- Carries the hand winch on a toy crane's roof, and must look like engine gear with an exhaust.
- Datum: the drum's axis, 5 mm above the flat roof; y across the toy from its middle, x forward.
- Drum: y ±8, flanges 9.4 mm across, dropped in from above or below. The line pulls forward and up, about 35 to 80° above level, with 0.5 N at 3.5 mm radius.
- Crank shaft: 4 mm in diameter from the drum to y 31, where the crank's hub starts. Beyond the drum's other end it is 3 mm and ends at y -12.5, with a 6 mm E-clip, its inner face at y -9.8, that must be fitted by hand.
- An O-ring 3.8 x 1.5 on the 4 mm shaft has to brake the load when the crank is released.
- Roof holes, with 1.3 mm of roof under the heads, for 2 x 6 screws from below at (x, y) = (-15.3, -12), (-5.4, 13) and (5.4, 23).
- Two elastic stays are tied at x -21.5, y ±2.7, about 0.5 N each.
- 50,000 a year.

All of this can be one ABS moulding, parted through the axes and cored from below. The mould also needs two slides: one along y for the tube's bore and gland, and one along x for the stack's mouth and the hollow under its bend.

Two cheeks stand 0.2 mm clear of the drum. On the crank side a long tube guides the 4 mm shaft and ends in a 6.6 mm gland. That leaves 1.3 mm for the 1.5 mm ring, a 13 % squeeze, to hold 0.5 N x 3.5 mm = 1.75 N·mm. The gland's mouth is flared so that the ring slides in.

On the other side a round gearbox hides the clip. It is open underneath, so the clip goes on before the housing meets the roof. The shaft's thin end runs in an arch that is also open below. The line never pulls below level, so the arch's round top takes the load.

Three posts receive the roof screws. A flat bar ties the muffler to the tube and has two 1.2 mm holes for the stays. The muffler is cored out where no screw post stands, though solid spots of about 4 mm remain.

The model, in FreeCAD:

```python
"""Winch housing. The drum's axis lies at x -23.5, z 0, so x here is the brief's x less 23.5."""

import FreeCAD as App
import Part
from FreeCAD import Vector
import math

DRAFT = 1
WALL = 1.5
SCREW_L = 6
SEAT = 1.3
ABS_PILOT = 1.6
ROOF_Z = 55.5
WINCH_X, WINCH_Z, GEARBOX_Y = -23.5, 60.5, -15.5
DRUM_HALF = 8
CHEEK_Y, TUBE_D, TUBE_END = DRUM_HALF + 0.2, 7.2, 31
SHAFT = 4
SHAFT_TIP = 3
CLIP_D = 6
RING_BORE = 6.6
RING_DEEP = 2.4
MUFFLER_Y, MUFFLER_D, MUFFLER_FEET, STACK_X, STACK_H, STACK_BEND = -12, 6.2, (-46.5, -38.8), -52, 5.8, 2.3
WINCH_SCREWS = [(MUFFLER_FEET[1], MUFFLER_Y), (WINCH_X - 5.4, 13), (WINCH_X + 5.4, 23)]
STAY_EAR = (-45, 2.7)


def post(x, y, z0, z1, d, angle=DRAFT):
    """A drafted boss or core pin, d across at z0."""
    h = abs(z1 - z0)
    return Part.makeCone(d / 2, d / 2 - h * math.tan(math.radians(angle)), h, Vector(x, y, z0), Vector(0, 0, z1 - z0))


def pilot(x, y, z, way, d=ABS_PILOT):
    """The cored hole of a tapping screw that passes through a seat first."""
    return post(x, y, z, z + way * (SCREW_L - SEAT + 0.7), d + 0.1)


def block(x0, x1, y0, y1, z0, z1, angle=DRAFT):
    """The plan at z0, narrowing toward z1."""
    h = abs(z1 - z0)
    inset = h * math.tan(math.radians(angle))
    a, b = (x1 - x0) / 2, (y1 - y0) / 2
    wedge = Part.makeWedge(-a, 0, -b, -b + inset, -a + inset, a, h, b, b - inset, a - inset)
    wedge.rotate(Vector(0, 0, 0), Vector(1, 0, 0), 90 if z1 > z0 else -90)
    wedge.translate(Vector((x0 + x1) / 2, (y0 + y1) / 2, z0))
    return wedge


def lathed(line, *points):
    """Points (x, radius), revolved about x."""
    base, axis = line
    outline = [base + axis * x - Vector(0, 0, radius) for x, radius in points]
    return Part.Face(Part.makePolygon(outline + outline[:1])).revolve(base, axis, 360)


WINCH = (Vector(WINCH_X, 0, 0), Vector(0, 1, 0))  # x along the drum's axis, in the housing
MUFFLER = (Vector(0, MUFFLER_Y, 0), Vector(1, 0, 0))


def winch_bore():
    """The shaft's bearing, and the brake ring's gland with its lead-in."""
    floor, r = TUBE_END - RING_DEEP, RING_BORE / 2
    return lathed(WINCH, (CHEEK_Y, 0), (CHEEK_Y, SHAFT / 2 + 0.08), (floor, SHAFT / 2 + 0.26), (floor, r), (TUBE_END - 0.6, r), (TUBE_END, r + 0.3), (TUBE_END, 0))


def arch(x, y0, y1, d):
    """A round-topped room along y, open below."""
    left, right = Vector(x - d / 2, y0, 0), Vector(x + d / 2, y0, 0)
    top = Part.Arc(left, Vector(x, y0, d / 2), right).toShape()
    sides = Part.makePolygon([right, Vector(x + d / 2 + 0.1, y0, -6), Vector(x - d / 2 - 0.1, y0, -6), left])
    return Part.Face(Part.Wire([top] + sides.Edges)).extrude(Vector(0, y1 - y0, 0))


def housing_rooms():
    """Cored from below: the gearbox, the bearing in its inner wall, and the muffler."""
    return [arch(WINCH_X, GEARBOX_Y + 1, -CHEEK_Y - WALL, CLIP_D + 1), arch(WINCH_X, -CHEEK_Y - WALL, -CHEEK_Y, SHAFT_TIP + 0.2),
            *(block(x0, x1, MUFFLER_Y - 1.6, MUFFLER_Y + 1.6, -6, 1.3) for x0, x1 in ((STACK_X + 0.2, MUFFLER_FEET[0] - 1), (MUFFLER_FEET[0] + 1, MUFFLER_FEET[1] - 2.2), (MUFFLER_FEET[1] + 2.2, -30)))]


roof, r, tube, gland = ROOF_Z - WINCH_Z, MUFFLER_D / 2, TUBE_D / 2, RING_BORE / 2 + 1.4
diag = math.sqrt(0.5)

# exhaust stack
foot = Vector(STACK_X, MUFFLER_Y, 0)
bend_start = Vector(STACK_X, MUFFLER_Y, STACK_H - STACK_BEND)
bend_mid = Vector(STACK_X - STACK_BEND * (1 - diag), MUFFLER_Y, STACK_H - STACK_BEND * (1 - diag))
bend_end = Vector(STACK_X - STACK_BEND, MUFFLER_Y, STACK_H)
stack_path = Part.Wire([
    Part.LineSegment(foot, bend_start).toShape(),
    Part.Arc(bend_start, bend_mid, bend_end).toShape(),
    Part.LineSegment(bend_end, Vector(STACK_X - 6, MUFFLER_Y, STACK_H)).toShape(),
])
stack = stack_path.makePipeShell([Part.Wire(Part.makeCircle(2, foot))], True, False)

solids = [
    lathed(MUFFLER, (-54.6, 0), (-54.4, r - 0.8), (-53.6, r), (-35.6, r), (-35.4, r + 0.7), (-33.2, r + 0.7), (-33, r - 0.2), (WINCH_X, r - 0.2), (WINCH_X, 0)),  # muffler
    block(MUFFLER_FEET[0] - 1.6, MUFFLER_FEET[0] + 1.6, MUFFLER_Y - 2, MUFFLER_Y + 2, 0, roof),
    lathed(WINCH, (GEARBOX_Y - 1.2, 0), (GEARBOX_Y - 1, 3.2), (GEARBOX_Y, 3.3), (GEARBOX_Y + 0.2, -roof), (-CHEEK_Y - 0.1, -roof), (-CHEEK_Y, 0)),
    block(WINCH_X - 1.3, WINCH_X + 1.3, GEARBOX_Y + 0.6, -CHEEK_Y - 1, 3, 6.3, 5),
    lathed(WINCH, (CHEEK_Y, 0), (CHEEK_Y + 0.1, -roof), (CHEEK_Y + WALL, -roof), (CHEEK_Y + WALL + 0.1, tube), (TUBE_END - 5, tube), (TUBE_END - 4, gland), (TUBE_END - 0.05, gland), (TUBE_END, 0)),
]

# a bar ties muffler and tube together; the stays are knotted under it
bar_x, (bar_end, bar_y) = STAY_EAR[0], WINCH_SCREWS[1]
half, bend = 3.6 / 2, 6


def bar_corner(radius):
    """The bar's bend at this radius: its start, middle and end."""
    x, y = bar_x + bend, bar_y - bend
    return [Vector(x - radius, y, -1.1), Vector(x - radius * diag, y + radius * diag, -1.1), Vector(x, y + radius, -1.1)]


outer, inner = bar_corner(bend + half), bar_corner(bend - half)
bar_outline = Part.Wire([
    Part.LineSegment(Vector(bar_x - half, MUFFLER_Y, -1.1), outer[0]).toShape(),
    Part.Arc(*outer).toShape(),
    Part.LineSegment(outer[2], Vector(bar_end, bar_y + half, -1.1)).toShape(),
    Part.LineSegment(Vector(bar_end, bar_y + half, -1.1), Vector(bar_end, bar_y - half, -1.1)).toShape(),
    Part.LineSegment(Vector(bar_end, bar_y - half, -1.1), inner[2]).toShape(),
    Part.Arc(*reversed(inner)).toShape(),
    Part.LineSegment(inner[0], Vector(bar_x + half, MUFFLER_Y, -1.1)).toShape(),
    Part.LineSegment(Vector(bar_x + half, MUFFLER_Y, -1.1), Vector(bar_x - half, MUFFLER_Y, -1.1)).toShape(),
])
bar = Part.Face(bar_outline).extrude(Vector(0, 0, 2.2))
for y in (-STAY_EAR[1], STAY_EAR[1]):
    bar = bar.cut(Part.makeCylinder(0.6, 4.2, Vector(bar_x, y, -2.1)))
solids.append(bar)

for x, y in WINCH_SCREWS:
    for z in (roof, 1.6):
        boss = post(x, y, 0, z, 4.6)
        if x > WINCH_X:
            boss.rotate(Vector(x, y, 0), Vector(0, 0, 1), 180)  # the seam edge faces the tube
        solids.append(boss)

housing = stack
for solid in solids:
    housing = housing.fuse(solid)

stack_bore = Part.makeCylinder(1, 3.5, Vector(STACK_X - 6, MUFFLER_Y, STACK_H), Vector(1, 0, 0))
for tool in [winch_bore(), *housing_rooms(), stack_bore, *(pilot(x, y, roof, 1) for x, y in WINCH_SCREWS)]:
    housing = housing.cut(tool)

result = housing.removeSplitter()
Part.show(result)
```
